Four mounts carry a robotic mower's hood. In each, a plunger rises when the hood is lifted, and a magnet in its foot tells a sensor below. Heights in mm from the top of the lid, all on one upright axis.

- It stands in a blind well, 22 across and 26 deep.
- A cap guides it in a bore from -13 to 6.5, which is 14.5 at the top and widens to 14.8 at the bottom. The cap's lower end stops it after a rise of 10.
- A return spring, 17.6 inside and 19.8 outside, presses it down from height 0. It is 23 long at rest, with 6 to 11 N.
- A stiff coil, 11 inside, stands on it at height 7.
- A pin with a 6.4 ball and a 3.5 neck comes in from below. Its ball turns at height 17. It leans 19.5 degrees any way and pulls up with 100 N at worst.
- The magnet is 8 x 3, flush with the foot.
- Damp air; 80,000 a year.

The plunger has only about 0.25 mm of room on each side at rest, and the tapers close that in the cap to 0.14 mm when it has risen by 10. It must never stick, or a lift goes unnoticed. Polyamide would swell in damp air, so I mould it in PBT-GF30.

The foot is a 21.5 mm flange, 3 thick. It carries the return spring and meets the cap after 10 mm. Above it a stem runs in the cap and follows its taper, from 14.6 mm at the foot to 14 at the top, and a 10.7 mm spigot centres the stiff coil.

The ball's seat decides the top. It wraps the ball 33 degrees past its middle. That leaves an opening 57 degrees from the axis; the pin's neck takes 33 of them, so it can lean 24 where 19.5 are needed. The lip still overlaps the ball by 0.47 mm all round, about 8.8 mm², so 100 N presses with 11 MPa.

The pin enters from below through a bore that widens from 6.5 to 7.4 mm, and the magnet then closes it. One core forms seat, bore and magnet pocket.

The part in build123d (millimetres):

```python
"""Plunger."""

import math
from build123d import *

WALL = 3
MOUNT_WELL_D = 22
MOUNT_WELL_DEEP = 26
STEM_D = 14
SPIGOT_D = 10.7
SPIGOT_L = 3.5
BEND_SPRING_Z = (7, 27)
TIE_Z = sum(BEND_SPRING_Z) / 2
TIE_BALL_D = 6.4
TIE_WRAP = 33
MAGNET, MAGNET_SEAT = (8, 3), 8.1


def polar(r, degrees, centre=(0, 0)):
    return centre[0] + r * math.cos(math.radians(degrees)), centre[1] + r * math.sin(math.radians(degrees))


PLUNGER_FLANGE = WALL - MOUNT_WELL_DEEP

foot, r, seat, ball = -MOUNT_WELL_DEEP, MOUNT_WELL_D / 2 - 0.25, BEND_SPRING_Z[0], TIE_BALL_D / 2 + 0.05
lip = polar(ball, TIE_WRAP, (0, TIE_Z))
with BuildPart() as plunger:
    with BuildSketch(Plane.XZ):
        with BuildLine():
            Polyline((ball, TIE_Z), (3.7, foot + MAGNET[1]), (MAGNET_SEAT / 2, foot + MAGNET[1]), (MAGNET_SEAT / 2, foot), (r, foot), (r - 0.1, PLUNGER_FLANGE), (STEM_D / 2 + 0.28, PLUNGER_FLANGE),
                     (STEM_D / 2, seat), (SPIGOT_D / 2, seat), (SPIGOT_D / 2 - 0.05, seat + SPIGOT_L), (4.4, TIE_Z + 2.6), (lip[0] + 0.6, TIE_Z + 2.6), lip)
            RadiusArc(lip, (ball, TIE_Z), ball)
        make_face()
    revolve(axis=Axis.Z)

result = plunger.part
```
